A drone of up to 25 kg stands on two skids, with two of these legs on each. Yearly need: 10,000.

Measure along the leg from the skid's axis. The lower socket's floor is at 12.5 mm. The upper socket runs from 352 mm to its floor at about 380.5 mm. A tank bracket sits in between, centred at 216 mm, and is slid on from the top. All three are made for a round leg of 20 mm and are fixed through the leg's outward wall with 3.2 mm blind rivets, at 33, 222 and 362 mm.

The leg leans 18° from upright. In a 3 g landing it gets 184 N straight up at the skid, and the upper socket holds it rigidly. It is splashed with spray chemicals and hosed down. Weight counts.

A leg that must pass through a bracket has to be the same size all along, so it is plain round tube, 20 mm outside. It is sawn to 368 mm to fill the room between the two socket floors, then drilled in a jig and anodised against the spray.

The landing load bends it. At the upper rivet the lever is 362 x sin 18° = 112 mm, so the moment is 184 N x 0.112 m = 20.6 N m. With a 1 mm wall, and the hole taken off, the section modulus is about 226 mm³, which gives 91 MPa. Aluminium 6061-T6 yields at about 240 MPa, so 1 mm is enough.

The three holes are 3.3 mm and go through one wall only. The opposite wall stays whole. From the leg's lower end they lie at 20.5, 209.5 and 349.5 mm.

The model, in FreeCAD:

```python
"""Leg. z = 0 is its lower end, 12.5 mm from the skid's axis, and z runs up the leg; +x is its outward side."""

import FreeCAD as App
import Part
from FreeCAD import Vector

RIVET_HOLE = 3.3  # for 3.2 mm blind rivets
GEAR_D = 20
GEAR_WALL = 1
LEG_FROM, LEG_LEN = 12.5, 368  # along the leg, from the skid's axis
TEE_RIVET = 33
MOUNT_RIVET = 362
BRACKET_AT = 216
BRACKET_HOLES_Z = 6
LEG_RIVETS = (TEE_RIVET, BRACKET_AT + BRACKET_HOLES_Z, MOUNT_RIVET)
LEG_HOLES = [(at - LEG_FROM, RIVET_HOLE, False) for at in LEG_RIVETS]
diameter = GEAR_D
wall = GEAR_WALL
length = LEG_LEN
holes = LEG_HOLES

piece = Part.makeCylinder(diameter / 2, length)
piece = piece.cut(Part.makeCylinder(diameter / 2 - wall, length))
for z, d, through in holes:
    start = Vector(-diameter if through else 0, 0, z)
    piece = piece.cut(Part.makeCylinder(d / 2, 2 * diameter, start, Vector(1, 0, 0)))

result = piece
Part.show(result)
```
